- The still part of a multirotor's lift motor: it carries the stator and both shaft bearings.
- Datum: the mounting face, z upward along the axis.
- Bearings, 6 x 13 x 5 mm: at z = 0 to 5 and 24.5 to 29.5. Their inner rings are 8.2 mm across.
- Stator: 16 mm bore, laminations from z = 9.5 to 27.5; the coils stand out 2.5 mm at each end, and leave 19.8 mm free round the axis.
- Rotor: a 44 mm skirt turns round the stator, down to z = 6. Its hub starts at z = 31.5.
- Mounting plate: four M3 screws on a 25 mm circle and, midway between two of them and 13 mm from the axis, a way for the leads: a 5.6 mm bundle in an insulating bush 7 mm across.
- Loads: 26 N thrust, 0.9 N m torque, and 0.8 N m of tilting from the propeller.
- 400 a year; dry, open to the air.

Bearings and stator must share one axis, so a single turned piece holds them all: a flange with a tube on it, in aluminium, which also leads heat from the coils to the flange.

The tube is 15.94 mm across, leaving a bonding gap in the stator's bore. A shoulder at z = 9.5 sets the stator's height and keeps its coils 2 mm above the flange.

The bearing seats are 12.99 mm, a light press. The upper one has 1.5 mm of wall outside; the lower one lies in the flange, 3 mm from the lead hole. Between them the bore narrows to 11 mm. Its two shoulders stop the outer rings only, and clear the 8.2 mm inner rings. With the bearings 24.5 mm apart, the tilting moment puts 0.8 / 0.0245 = 33 N on each.

The flange is 5 mm thick, enough for the M3 threads, and stays 1 mm below the turning skirt. Its 44 mm diameter matches the skirt. The lead hole passes just outside the stator's shoulder.

The part in FreeCAD (millimetres):

```python
"""Lift motor base."""

import math
import FreeCAD as App
import Part
from FreeCAD import Vector

LEAD_IN = 0.4
BOND = 0.06  # play of a bonded seat
BEARING_PRESS = 0.01  # an outer ring in aluminium, N7
D, TUBE, STACK = 44, 16, 9.5
OUTSIDE, WIDTH = 13, 5
LOW, HIGH = 0, 24.5
BOLTS, WIRE, WIRE_R = 12.5, 7, 13
FLANGE_T = 5


def polar(r, angle):
    return r * math.cos(math.radians(angle)), r * math.sin(math.radians(angle))


def half_section(corners):
    """The section (r, z) of a round piece; a corner's third number is its chamfer."""
    points = []
    for a, b, c in zip(corners[-1:] + corners[:-1], corners, corners[1:] + corners[:1]):
        at = Vector(b[0], 0, b[1])
        if len(b) > 2:
            points += [at + (Vector(n[0], 0, n[1]) - at).normalize() * b[2] for n in (a, c)]
        else:
            points.append(at)
    return Part.Face(Part.makePolygon(points + points[:1]))


def hole(x, y, d):
    """A cutter through the flange."""
    return Part.makeCylinder(d / 2, FLANGE_T + 2, Vector(x, y, -1))


seat, tube, top = (OUTSIDE - BEARING_PRESS) / 2, (TUBE - BOND) / 2, HIGH + WIDTH
section = half_section([
    (seat, 0, LEAD_IN), (D / 2, 0, 0.5), (D / 2, FLANGE_T, 0.5),
    (TUBE / 2 + 1, FLANGE_T), (TUBE / 2 + 1, STACK), (tube, STACK),
    (tube, top, LEAD_IN), (seat, top, LEAD_IN), (seat, HIGH), (seat - 1, HIGH),
    (seat - 1, LOW + WIDTH), (seat, LOW + WIDTH),
])
base = section.revolve(Vector(0, 0, 0), Vector(0, 0, 1), 360)

holes = [hole(*polar(BOLTS, a), 3) for a in range(45, 360, 90)]
holes.append(hole(WIRE_R, 0, WIRE))
base = base.cut(Part.makeCompound(holes))

result = base
Part.show(result)
```
